A spring foot has an upright blade that curves forward into a sole spring. A cushion between the two is to soften heel strike for a wearer of 150 kg. The datum is the bend in the sole spring's upper face; all sizes are in side view.

- Behind the datum the sole's face is level. Ahead of it, it falls by 4.7 degrees, with a blend of 300 mm radius.
- The blade's underside is an arc of 77 mm radius, its centre 68 mm ahead of the datum and 87.6 mm above it.
- Both springs are glass-epoxy, 50 mm wide, and may not be drilled or notched.
- The heel touches down 40 mm behind the datum. The sole spring is joined to the blade 138 mm ahead of it. The wearer's 1,470 N put about 2.1 kN on the cushion.
- Sweat, water and sand.
- 1,000 a year, in one stiffness.

At heel strike the sole spring closes toward the blade, so the cushion fills the gap between them and works in compression. Solid nitrile rubber takes that without a cell structure that could soak up water.

Its lower face follows the sole spring and its upper face the blade's arc. Both are bonded, since neither spring may be drilled. It reaches from 42 mm ahead of the datum to about 9 mm behind it and is some 43 mm tall at the rear. Under 2.1 kN, its footprint of about 51 x 40 mm sees 1 MPa.

It is 40 mm wide, 5 mm inside the springs' edges on each side, which leaves room to bulge. The rear face leans forward toward the top.

The section is constant across the foot, so the wedge is pressed lying on its side in a simple two-part mould. Its feel at the heel remains to be tested with wearers.

The model, in FreeCAD:

```python
"""Heel wedge. Forward is -x and z points up; the datum, the bend in the sole spring's upper face, lies at x = 20, z = 41.1."""

import math
import FreeCAD as App
import Part
from FreeCAD import Vector

FOOTBED = [(130, 32), (20, 32, 300), (-150, 18, 200), (-240, 37)]
SHELL_WALL = 2.5
BLADE_X = 18
BLADE_T = 11
BLADE_TOP = 201.5
BLADE_BEND, BLADE_KNEE_Z, BLADE_TOE_T, TOE_X = 66, 70, 5, -186
SOLE_T, HEEL_X = 6, 60
WEDGE_X, WEDGE_W, WEDGE_TOP = (-22, 18), 40, 84
SOCK_KNIT = 0.6
SOLE_LIFT = SHELL_WALL + SOCK_KNIT


def ring(points):
    """The closed wire through corners (x, z) or (x, z, radius)."""
    spots, runs = [Vector(p[0], 0, p[1]) for p in points], []
    for k, (p, here) in enumerate(zip(points, spots)):
        if len(p) < 3:
            runs.append([here])
            continue
        a, b = (spots[k - 1] - here).normalize(), (spots[(k + 1) % len(spots)] - here).normalize()
        half = math.acos(a.dot(b)) / 2
        runs.append([here + a * (p[2] / math.tan(half)), here + (a + b).normalize() * (p[2] / math.sin(half) - p[2]), here + b * (p[2] / math.tan(half))])
    edges = []
    for run, after in zip(runs, runs[1:] + runs[:1]):
        if len(run) == 3:
            edges.append(Part.Arc(*run).toShape())
        if (after[0] - run[-1]).Length > 1e-6:
            edges.append(Part.LineSegment(run[-1], after[0]).toShape())
    return Part.Wire(edges)


def outline(points):
    return Part.Face(ring(points))


def read_off(rows, at, column):
    """A column's value between two rows."""
    a, b = next((a, b) for a, b in zip(rows, rows[1:]) if min(a[0], b[0]) <= at <= max(a[0], b[0]))
    return a[column] + (b[column] - a[column]) * (at - a[0]) / (b[0] - a[0])


def bed_line(lift, start=FOOTBED[0][0], end=FOOTBED[-1][0]):
    """The footbed from heel to toe, lifted."""
    return [(start, read_off(FOOTBED, start, 1) + lift), *((x, z + lift, r) for x, z, r in FOOTBED[1:-1] if end < x < start), (end, read_off(FOOTBED, end, 1) + lift)]


def blade_outline():
    """Upright at the top, one long bend, then tapering down onto the sole spring's forefoot."""
    (ball_x, ball_z, ball_r), toe = bed_line(SOLE_LIFT + SOLE_T, end=TOE_X)[-2:]
    land_x = ball_x + 32
    land = (land_x, read_off(FOOTBED, land_x, 1) + SOLE_LIFT + SOLE_T)
    return [(BLADE_X, BLADE_TOP), (BLADE_X + BLADE_T, BLADE_TOP), (BLADE_X + BLADE_T, BLADE_KNEE_Z, BLADE_BEND + BLADE_T), land, (ball_x, ball_z, ball_r), toe,
            (TOE_X, toe[1] + BLADE_TOE_T), (ball_x + 8, ball_z + BLADE_TOE_T, 130), (BLADE_X, BLADE_KNEE_Z + 8.5, BLADE_BEND)]


def sole_outline():
    return bed_line(SOLE_LIFT, HEEL_X, TOE_X) + bed_line(SOLE_LIFT + SOLE_T, HEEL_X, TOE_X)[::-1]


def wedge_face():
    """The room between the blade's bend and the sole spring."""
    front, rear = WEDGE_X
    gap = outline([(front, 36), (rear + 12, 38), (rear + 4, WEDGE_TOP), (rear - 10, WEDGE_TOP), (front, 62)]).cut(outline(blade_outline())).cut(outline(sole_outline()))
    return max(gap.Faces, key=lambda f: f.Area)


wedge = wedge_face().translated(Vector(0, -WEDGE_W / 2, 0)).extrude(Vector(0, WEDGE_W, 0))

result = wedge.removeSplitter()
Part.show(result)
```
